- Job: closes the underside of a quadcopter's body, clamps the inner ends of its four arms from below, and bears the payload.
- Datum: the plate's centre, x forward, y left.
- Arms: 6 mm thick, flat on the plate's upper face.
- Four M3 screws at (±29.5, ±15) pass up through plate and arms. Their heads are 5.7 mm across.
- Four more M3 screw heads, also 5.7 mm, sit above the plate at (±15.25, ±15.25). They must come out with the plate in place.
- Cooling air enters at the centre, to an 18 mm hole in the floor above.
- Keep clear of 5.7 mm screw heads under the arms at (±40, ±33).
- Loads: 49 N of payload in a full-thrust climb; each arm presses down with up to 70 N near its screw.
- Dry outdoor use. The shop has no carbon-fibre sheet.
- 1,000 a year.

The plate is flat with round holes, so I rout it from 3 mm phenolic laminate, with no tooling to pay off.

The payload sets the thickness. Taken as a point load midway between screws 59 mm apart, 49 N gives 49 x 59 / 4 = 720 N mm. The weakest section runs through the central vent, where 43 - 18 = 25 mm of width is left. That makes 19 MPa, against roughly 100 MPa for the sheet.

The outline is 74 x 43 mm with 6 mm corners. It leaves 4.9 mm of material beside each arm screw's hole, and stays well inside the outer screw heads. The arm screws get 3.2 mm holes. The four access holes are 6.5 mm, so the 5.7 mm heads pass through them and those screws can be drawn without taking off the plate. The vent matches the 18 mm hole above it.

CAD program (FreeCAD, mm):

```python
"""Belly plate."""

import FreeCAD as App
import Part
from FreeCAD import Vector

BELLY_T = 3
M3_CLEAR = 3.2
CORNERS = [(-1, -1), (1, -1), (-1, 1), (1, 1)]  # rear right, front right, rear left, front left


def four(x, y):
    return [(sx * x, sy * y) for sx, sy in CORNERS]


MID_POST = (29.5, 15)
MID_POSTS = four(*MID_POST)
STACK = 30.5  # standard flight stack pattern
STACK_HOLES = four(STACK / 2, STACK / 2)
STACK_ACCESS_D = 6.5  # key holes in the belly plate
BELLY_HALF = [(-37, 21.5, 6), (37, 21.5, 6)]  # its ends
BELLY_VENT_D = 18


def hole(x, y, diameter):
    return Part.makeCylinder(diameter / 2, BELLY_T + 2, Vector(x, y, -1))


(x_rear, y_side, radius), (x_front, _, _) = BELLY_HALF
plate = Part.makeBox(x_front - x_rear, 2 * y_side, BELLY_T, Vector(x_rear, -y_side, 0))
plate = plate.makeFillet(radius, [e for e in plate.Edges if e.BoundBox.ZLength > BELLY_T / 2])

holes = [hole(0, 0, BELLY_VENT_D)]
holes += [hole(x, y, M3_CLEAR) for x, y in MID_POSTS]
holes += [hole(x, y, STACK_ACCESS_D) for x, y in STACK_HOLES]
plate = plate.cut(holes)

result = plate
Part.show(result)
```
